Four brackets carry a diesel power pack between the chassis walls, and I need the flat top piece of each: 240 a year.

A rubber mount, 70 mm across, stands on it with an M12 stud 12 mm long. Take the mount's axis and seat as datum. The chassis wall's inner face is 205 mm away, and the piece is welded to it. Under its centreline stands a 12 mm upright web, from 40 mm off the mount's axis out to the wall. On one of the four, the engine's earth strap is screwed to the top face, about 120 mm from the mount's axis towards the wall.

The worst corner carries 1.1 kN at rest; allow three times that for rough ground, so 3.3 kN downward. Oil and mud will reach it.

A flat plate is enough, laser cut from 12 mm S355 and tapped M12 at the mount, so the stud needs no nut below. The thickness equals the stud's length and gives it a full diameter of thread.

The end round the mount has a 45 mm radius, 10 mm more than the rubber. From there the edges run straight out to a 140 mm foot at the wall, because the moment grows that way. Without any help from the web, the foot would see 3,300 N x 205 mm / 3,360 mm³ = 201 MPa, below the 355 MPa yield. The web takes most of that and keeps the seat from sagging.

The earth strap's screw goes into a hole tapped M8 through the plate, 120 mm out from the mount's axis and 30 mm to one side of the centreline. On the centreline it would run into the web; here its edge is 20 mm from the web's face, clear of the weld. The hole leaves 112 mm of the plate's width, so even without the web the stress there is 3,300 N x 120 mm / 2,680 mm³ = 148 MPa, less than at the foot. All four plates have the hole, so that they stay alike. The face under the strap's lug stays free of paint.

The part in FreeCAD (millimetres):

```python
"""Engine shelf."""

import math
import FreeCAD as App
import Part
from FreeCAD import Vector

FRAME_T = 15
TUB_Y = 520
TUB_IN = TUB_Y - FRAME_T
ENGINE_FOOT_Y = 300
SHELF_T = 12
EARTH_AT = (30, 120)  # the earth strap's screw, beside the web


def tight_outline(radius, x, y):
    """The outline drawn tight round a circle at the origin and the points (x, y) and (-x, y)."""
    turn = math.atan2(y, x) - math.acos(radius / math.hypot(x, y))
    right = Vector(radius * math.cos(turn), radius * math.sin(turn), 0)
    left = Vector(-right.x, right.y, 0)
    a, b = Vector(x, y, 0), Vector(-x, y, 0)
    edges = [
        Part.Arc(left, Vector(0, -radius, 0), right).toShape(),
        Part.LineSegment(right, a).toShape(),
        Part.LineSegment(a, b).toShape(),
        Part.LineSegment(b, left).toShape(),
    ]
    return Part.Face(Part.Wire(edges))


def hole(d, x, y):
    return Part.makeCylinder(d / 2, SHELF_T + 2, Vector(x, y, -SHELF_T - 1))


shelf = tight_outline(45, 70, TUB_IN - ENGINE_FOOT_Y).extrude(Vector(0, 0, -SHELF_T))
shelf = shelf.cut(hole(12, 0, 0))
shelf = shelf.cut(hole(8, *EARTH_AT))  # tapped M8

result = shelf
Part.show(result)
```
